We need the lower rear suspension arm for the right side of a 1/10 off-road car. Take x outward and z upward from its hinge axis, and y back from the wheel's axle.

- Hinge: a 3 mm pin through two chassis lugs, each 4.2 mm thick, with outer faces at y -47.7 and -2.3. The pin holds up to 62 mm between its ends.
- Hub: a 5.8 mm pivot ball, 4.2 wide, at x 61, y 0, z -5.5. A 3 mm cross pin with 23.4 mm of grip passes through it fore and aft.
- Shock: a ball at x 43, y -4.5, z 7, on an M3 thread-forming stud that points forward; the ball stands 5 mm off its seat.
- Rim: 25 mm inside radius round the axle, which is 14 mm above the pivot ball.

The arm swings up 23 degrees. In a landing the shock presses with 142 N, down and 42 degrees outward. Stones and mud; 20,000 a year.

Cornering, bumps and landings all end in the hinge, so the arm is a wishbone: two limbs start far apart at the pin and meet at the hub. It is moulded in PA6-GF30, 4.2 mm thick.

Its two hinge ears, 8 mm long, lie outside the chassis lugs with 0.3 mm at each. That uses the full 62 mm of pin and gives the widest base. At the tip a fork with a 4.6 mm gap holds the pivot ball captive on its cross pin; the fork fits inside the rim. All ears are 7 mm round with 3.2 mm holes.

The shock's stud needs a seat above the arm, so a post 7.2 x 6.2 mm rises from the rear limb. It is cored from below to keep the walls even. The load sits ahead of the post and above its foot, so it bends both ways: about 40 MPa at the worst corner, which this nylon bears.

CAD program (OpenSCAD, mm):

```openscad
/*
Rear arm right.

The origin lies on the hinge axis, level with the wheel's axle in y. x runs along the arm
to the pivot ball, 5.2 degrees below the brief's x; z is square to it, and y runs back.
REAR_PIN, REAR_BALL and the shock's foot are (x, z) places on the car; the shock's y
counts from the front axle.
*/

$fn = 96;

DRAFT = 1;
PIN_HOLE = 3.2;
TAP_M3 = 2.5;
WHEELBASE = 270;
STUD_H = 5;
STUD_BOSS = 6.2;
EAR = 7;
REAR_PIN = [24, 34];
REAR_BALL = [85, 28.5];
REAR_ARM_Y = [-56, 6];
REAR_FORK = 2.3;
CARRIER_PIN_GRIP = 23.4;
REAR_ARM = norm(REAR_BALL - REAR_PIN);
REAR_ARM_ANGLE = atan2(REAR_PIN[1] - REAR_BALL[1], REAR_BALL[0] - REAR_PIN[0]);
SHOCK_Y = 265.5;
SHOCK_FOOT = [67, 41];
eps = 0.01;

function heading(from, to) = atan2(to.y - from.y, to.x - from.x);

// An outline through counterclockwise (u, v) points, moved inwards by inset;
// a third number rounds that corner.
function outline(points, inset = 0) = [
    for (i = [0 : len(points) - 1])
        let (
            n = len(points),
            p = points[i],
            a = heading(points[(i + n - 1) % n], p),
            b = heading(p, points[(i + 1) % n]),
            turn = (b - a + 540) % 360 - 180,
            r = len(p) == 3 ? sign(turn) * p[2] : 0,  // negative in inner corners
            mid = a + turn / 2 + 90,
            inward = [cos(mid), sin(mid)] / cos(turn / 2),
            steps = max(1, ceil($fn * abs(turn) / 360))
        )
        each (r == 0
            ? [[p.x, p.y] + inset * inward]
            : [for (k = [0 : steps])
                let (t = a + turn * k / steps)
                [p.x, p.y] + r * inward + (r - inset) * [sin(t), -cos(t)]])
];

// Extrudes an outline by h both ways from z = 0, with draft on its walls
module drafted(points, h) {
    n = len(outline(points));
    polyhedron(
        points = [
            for (s = [-1, 0, 1])
                for (p = outline(points, abs(s) * h * tan(DRAFT)))
                    [p.x, p.y, s * h]
        ],
        faces = [
            [for (i = [0 : n - 1]) i],
            for (k = [0, n])
                for (i = [0 : n - 1])
                    let (j = (i + 1) % n)
                    [k + i, k + n + i, k + n + j, k + j],
            [for (i = [n - 1 : -1 : 0]) 2 * n + i]
        ]
    );
}

// Upright block with rounded corners that narrows towards its top
module tapered_block(size, h, taper, r = 1) {
    hull()
        for (i = [-1, 1], j = [-1, 1])
            translate([i * (size.x / 2 - r), j * (size.y / 2 - r), 0])
                cylinder(h = h, r1 = r, r2 = r - h * tan(taper));
}

module ear(x, y0, y1) {
    translate([x, y0, 0])
        rotate([-90, 0, 0])
            cylinder(h = y1 - y0, d = EAR);
}

// The shock's foot, in the frame of the arm
dx = SHOCK_FOOT[0] - REAR_PIN[0];
dz = SHOCK_FOOT[1] - REAR_PIN[1];
x = dx * cos(REAR_ARM_ANGLE) - dz * sin(REAR_ARM_ANGLE);
y = SHOCK_Y + STUD_H - WHEELBASE;
z = dx * sin(REAR_ARM_ANGLE) + dz * cos(REAR_ARM_ANGLE);

// The hub's ball lies captive in the fork at its tip, on the cross pin
y0 = REAR_ARM_Y[0];
y1 = REAR_ARM_Y[1];
ears = CARRIER_PIN_GRIP / 2;
fork = [
    [REAR_ARM, 1 - ears], [REAR_ARM, -REAR_FORK - 0.3], [55.5, -REAR_FORK - 0.3, 1],
    [55.5, REAR_FORK + 0.3, 1], [REAR_ARM, REAR_FORK + 0.3], [REAR_ARM, ears - 1]
];
arm = [
    [1.5, y0 + 0.3], [5, y0 + 0.3, 3], [52.5, 1 - ears, 6], each fork, [44, ears - 1, 10],
    [0, y1 - 0.3], [0, y1 - 7.7], [47, y1 - 7.7, 4.5], [4.5, y0 + 9, 1], [1.5, y0 + 1.2]
];

// Web between the arm and its front ear
web = [[0, y0 + 2], [4.5, y0 + 2], [4.5, y0 + 7.7], [0, y0 + 7.7]];

// Post for the shock's stud
module post() {
    translate([x, y + STUD_BOSS / 2, 2.1])
        tapered_block([7.2, STUD_BOSS], z + 1, 0.6);
}

module core() {
    translate([x, y + STUD_BOSS / 2, -2.1 - eps])
        tapered_block([3.8, STUD_BOSS - 3.2], z - 1 + eps, DRAFT);
}

module pins() {
    for (px = [0, REAR_ARM])
        translate([px, 0, 0])
            rotate([90, 0, 0])
                cylinder(h = 120, d = PIN_HOLE, center = true);
}

difference() {
    union() {
        drafted(arm, 2.1);
        drafted(web, 2.1);
        post();
        ear(0, y0, y0 + 8);
        ear(0, y1 - 8, y1);
        ear(REAR_ARM, -ears, -REAR_FORK);
        ear(REAR_ARM, REAR_FORK, ears);
    }
    core();  // cores the post from below
    translate([x, y - 1, z])
        rotate([-90, 0, 0])
            cylinder(h = 8, d = TAP_M3);
    pins();
}
```
